At the rear tip of a machine's control arm sits a hand controller, and people also push the machine there, with up to 150 N. I need the piece that carries the controller and finishes the arm's end. Forty a year, wiped with disinfectant.

It sits on a flat seat in the arm's cover; the seat rises forward at 22°. From a point 44.5 mm behind the seat's rear end, in line with its middle:

- The controller's centre is at 38 mm. It has an M40 × 1.5 thread 10 mm long, a 56 mm flange on top, and a nut 46 across flats and 4 high below.
- Its lead comes up through a 16 mm hole at 92 mm.
- Two M4 screws come up through the seat at 70 mm, 72 mm to each side.

The seat runs out of the arm's rounded back after some 95 mm, and the arm is about 200 mm wide there. Stay within 25 mm above the seat and follow the arm's outline.

The outline comes from a curved arm and the underside is hollow, so I print it in PA12 and paint it. At 40 a year no tool pays.

The cap is just under 18 mm thick. A pocket from below leaves a 3 mm roof, so roof and nut take 7 of the controller's 10 mm of thread. The pocket is 95 × 116 mm and 15 mm deep. Its rear 34.5 mm lie behind the seat. It reaches far enough forward to cover the lead's hole, so the lead turns inside the cap. Left open below, the rear part would miss the need to be wiped: fingers reach it round the rear end, and no cloth cleans a hollow with a nut and a lead in it. So a rebate 2.3 mm deep and 4 mm wide runs round that part of the pocket and takes a lid of 2 mm aluminium sheet, 123.4 mm wide and reaching from 6.3 to 49.7 mm, with its rear corners rounded to 25.7 mm. The lid's front edge lies over the seat by 5 mm but has nothing above it; printed PA12 would bend there some forty times as far under a finger. Painted like the cap, the lid is bedded in neutral silicone once the nut is tight, and a bead of the same closes the joint at the seat's end. A knife frees it if the controller must be changed.

Outside the pocket and its rebate the body stays solid down to the seat. A level push of 150 N presses on the sloping seat with 56 N and along it with 139 N, which the two screws hold at 70 N each: little for M4. The two 5 mm bores for threaded inserts lie in this solid part, with 11.5 mm of material beside the pocket. The screws come from below, so none show on the face.

Round the rear end, the upper edge is drawn in by 3 mm over its last 3 mm and more gently below, which is kinder to the palm. The rim stands 0.5 mm proud of the arm.

The model, in CadQuery:

```python
"""Control cap, in the machine's coordinates: x forward, z up from the floor.

The brief's datum lies at x = -517.3, y = 0, z = 886.3; from there the seat rises forward at 22 degrees.
In the frame of cap_place(0), z is 0 on the cap's face, 18 above the seat.
"""

import math
import cadquery as cq

GLUE_LINE = 0.18
WALL = 3
HEAD_FRONT = 106
TAIL_ROWS = [(-560, 104, 1030, 40), (-480, 114, 987, 42), (-407, 124, 948, 45), (-331, 133, 911, 48), (-265, 141, 884, 52), (-199, 147, 867, 56),
             (-133, 150, 859, 58), (-50, 150, 856, 58), (30, 149, 856, 58), (HEAD_FRONT + 14, 148, 856, 58)]
CAP_TIP = (-524, 903)
CAP_ANGLE = 22
CAP_THICK = 18
CAP_KNOB = 38
CAP_SCREWS = (70, 72)
KNOB_HOLE = 40
LID, LID_PLAY = 2, 0.3  # sheet that closes the pocket behind the seat; silicone fills its play


def polar(length, angle, centre=(0, 0)):
    return centre[0] + length * math.cos(math.radians(angle)), centre[1] + length * math.sin(math.radians(angle))


def oblong(u0, u1, v0, v1, radius=0):
    return [(u0, v0, radius), (u1, v0, radius), (u1, v1, radius), (u0, v1, radius)]


def with_mirror(corners, index=1):
    """One half of an outline, closed by its mirror image in coordinate `index`."""
    return [*corners, *((*c[:index], -c[index], *c[index + 1:]) for c in corners[::-1] if c[index])]


def outline(plane, corners, inset=0):
    """A closed wire through corners (u, v) or (u, v, radius), moved inward by inset."""
    points = [cq.Vector(*c[:2]) for c in corners]
    ways = [(b - a).normalized() for a, b in zip(points, points[1:] + points[:1])]
    hand = math.copysign(1, sum(a.cross(b).z for a, b in zip(points, points[1:] + points[:1])))
    stations = []
    for k, point in enumerate(points):
        into, out = ways[k - 1], ways[k]
        bend = math.atan2(into.cross(out).z, into.dot(out))
        point = point + cq.Vector(0, 0, hand).cross(into + out) * (inset / (1 + into.dot(out)))
        radius = corners[k][2] if len(corners[k]) > 2 else 0
        if radius:
            radius = max(radius - inset * hand * math.copysign(1, bend), 0.5)
            leg = radius * abs(math.tan(bend / 2))
            crown = point + (out - into).normalized() * (radius * (1 / math.cos(bend / 2) - 1))
            stations.append((point - into * leg, crown, point + out * leg))
        else:
            stations.append((point,))
    path = plane.moveTo(stations[0][0].x, stations[0][0].y)
    for k, station in enumerate(stations):
        if k:
            path = path.lineTo(station[0].x, station[0].y)
        if len(station) == 3:
            path = path.threePointArc(station[1], station[2])
    return path.close()


def level(z):
    return cq.Workplane("XY", origin=(0, 0, z))


def tail_skin(inset):
    wires = []
    for k, (x, half, ridge, radius) in enumerate(TAIL_ROWS):
        a, b = TAIL_ROWS[max(k - 1, 0)], TAIL_ROWS[min(k + 1, len(TAIL_ROWS) - 1)]
        top = ridge + 1 - inset * (math.hypot(1, (b[2] - a[2]) / (b[0] - a[0])) - 1)
        lean = (top - 660) * math.tan(math.radians(4))
        corners = with_mirror([(half, 660 - inset), (half - lean, top - half * 0.08, radius), (0, top, 2.2 * half)], 0)
        wires.append(outline(cq.Workplane("YZ", origin=(x, 0, 0)), corners, inset).val())
    return cq.Workplane(obj=cq.Solid.makeLoft(wires))


def cap_place(along, depth=0):
    x, z = polar(along, CAP_ANGLE, polar(depth, CAP_ANGLE - 90, CAP_TIP))
    return cq.Location((x, 0, z), (0, 1, 0), -CAP_ANGLE)


outline_block = cq.Workplane(obj=cq.Solid.makeLoft(
    [outline(level(z), with_mirror([(0, 72, 30), (60, 112, 60), (200, 130)]), inset).val()
     for z, inset in ((GLUE_LINE - CAP_THICK, 0), (-3, 1), (0, 4))],
    True,
))

pocket = outline(level(-CAP_THICK), oblong(10, 105, -58, 58, 22)).extrude(CAP_THICK - WALL)
rebate = outline(level(-CAP_THICK), with_mirror([(6, 62, 26), (50, 62)])).extrude(GLUE_LINE + LID + LID_PLAY)  # rebate for the lid
knob_hole = level(-5).center(CAP_KNOB, 0).circle((KNOB_HOLE + 0.2) / 2).extrude(6)
screw_holes = level(-CAP_THICK).pushPoints(with_mirror([CAP_SCREWS])).circle(5 / 2).extrude(9)

cap = outline_block.cut(pocket).cut(rebate).cut(knob_hole).cut(screw_holes)
result = cq.Workplane(obj=cap.val().moved(cap_place(0))).intersect(tail_skin(-0.5))
```
